This part crowns a robot's tower and carries its mirror camera. Datum: the mirror's axis at the legs' top ends; y is to the rear.

- Two legs, 32 x 20 mm, have upward M5 threads at x = ±35 and ±49, y = 46 mm.
- A front plate leans back 16.5°. Its rear face passes y = -49.7 mm at 11 mm height, with M6 screws at x = 0 and ±32 mm.
- A camera, 40 mm square, sits 8 mm up, with M3 threads at (±14, ±14) and its lead below.
- A clear tube, 86 mm outside, stands at 19 mm.
- Three mirror fins stand at 22 mm, with M3 screws from below at (-10.1, 51), (-39.1, -34.3) and (49.2, -16.7).
- Two hanging plates have upward M3 threads at (±26, ±15).
- Load: 1 kg above, 0.5 kg below, and knocks.
- Six a year.

Camera and mirror must share one axis, so the seats for both are cut in one block of 6061. A plate with added brackets would stack up errors.

The block is 22 mm thick, from the legs to the fins' feet. A square pocket, 40.6 mm wide, leaves an 8 mm floor for the camera, with an 18 mm hole for its lead. Round it, a recess 86.5 mm wide and 3 mm deep centres the tube.

The screws for legs and hanging plates go in from above and are counterbored, so the plates' heads lie below the tube's seat. The fins' screws come from below.

The front is faced at 16.5° on an angle plate, with three M6 threads square to it at mid-height. There the full thickness backs the front plate, which braces the tower. The sides end at ±58 mm, flush with the legs.

The part in OpenSCAD (millimetres):

```openscad
// Tower top. Here z counts from the floor: the legs' top ends, the brief's datum, lie at z = 594.

$fn = 96;
eps = 0.01;

sheet_23 = 2.28;
plate_5 = 4.76;
pitch_6 = 1;
clearance_3 = 3.4;
clearance_5 = 5.5;
cap_head_3 = 5.5;
cap_head_5 = 8.5;
low = 594;
high = 616;
face_top = [-52, 614];
face_lean = 16.5;
face_screws = [for (x = [-32, 0, 32]) [x, -8]];
leg_y = [36, 56];
leg_width = 32;
leg_top_x = 42;
leg_screw_x = 7;
tube_d = 86;
tube_z = 613;
fin_r = 51;
fin_hole = 9;
fin_angles = [90, 210, 330];
top_camera_z = 602;
top_camera_screw = 14;
hanger_x = 26;
hanger_screw_y = 15;
fin_screw_sink = 3.5;

half = leg_top_x + leg_width / 2;
leg_mid = (leg_y[0] + leg_y[1]) / 2;

// Where the back of the tower's front plate lies at a height, as [y, z].
function behind_face(z) =
    [face_top[0] + plate_5 / cos(face_lean) + (z - face_top[1]) * tan(face_lean), z];

module rounded(r) {
    offset(r = r) offset(delta = -r) children();
}

// A hole from the origin down, its head sunk from the top.
module counterbored(head, clearance, depth, sink) {
    translate([0, 0, -depth - eps]) cylinder(d = clearance, h = depth + 2 * eps);
    translate([0, 0, -sink]) cylinder(d = head + 1, h = sink + eps);
}

// A blind thread, drilled three pitches deeper.
module tapped(m, pitch, depth) {
    core = m - pitch;
    floor_z = depth + 3 * pitch;
    rotate_extrude()
        polygon([[0, eps], [m / 2, eps], [m / 2, -depth], [core / 2, -depth],
                 [core / 2, -floor_z], [0, -floor_z - 0.3 * core]]);
}

// The plan runs on past the front, which the leaning cut then trims.
module plan() {
    side = [half, -27];
    corner = [45, behind_face(low)[0]];
    front = corner + 0.25 * (corner - side);
    rounded(8)
        polygon([front, side, [half, 60], [-half, 60], [-side[0], side[1]], [-front[0], front[1]]]);
}

module front_cut() {
    translate([-half - 1, 0, 0])
        rotate([90, 0, 90])
            linear_extrude(2 * half + 2)
                polygon([behind_face(low - 1), behind_face(high + 1), [-60, high + 1], [-60, low - 1]]);
}

module tower_top() {
    difference() {
        translate([0, 0, low]) linear_extrude(high - low) plan();
        front_cut();

        // Tube seat
        translate([0, 0, tube_z]) cylinder(d = tube_d + 0.5, h = high - tube_z + eps, $fn = 192);

        // Top camera
        translate([0, 0, top_camera_z])
            linear_extrude(high - top_camera_z + eps)
                rounded(5) square(2 * 20.3, center = true);
        translate([0, 0, low - eps]) {
            cylinder(d = 18, h = top_camera_z - low + 2 * eps);
            for (x = [-1, 1], y = [-1, 1])
                translate([x * top_camera_screw, y * top_camera_screw, 0])
                    cylinder(d = clearance_3, h = top_camera_z - low + 2 * eps);
        }

        // Hanger screws
        for (x = [-hanger_x, hanger_x], y = [-hanger_screw_y, hanger_screw_y])
            translate([x, y, tube_z])
                counterbored(cap_head_3, clearance_3, tube_z - low, 6);

        // Leg screws
        for (s = [-1, 1], k = [-leg_screw_x, leg_screw_x])
            translate([s * leg_top_x + k, leg_mid, high])
                counterbored(cap_head_5, clearance_5, high - low, 5.5);

        // Fin screws, from below
        for (angle = fin_angles)
            rotate(angle)
                translate([fin_r, sheet_23 / 2 + fin_hole, low])
                    rotate([180, 0, 0])
                        counterbored(cap_head_3, clearance_3, high - low, fin_screw_sink);

        // Front plate screws
        translate([0, face_top[0], face_top[1]])
            rotate([90 - face_lean, 0, 0])
                for (p = face_screws)
                    translate([p[0], p[1], -plate_5])
                        tapped(6, pitch_6, 11);
    }
}

tower_top();
```
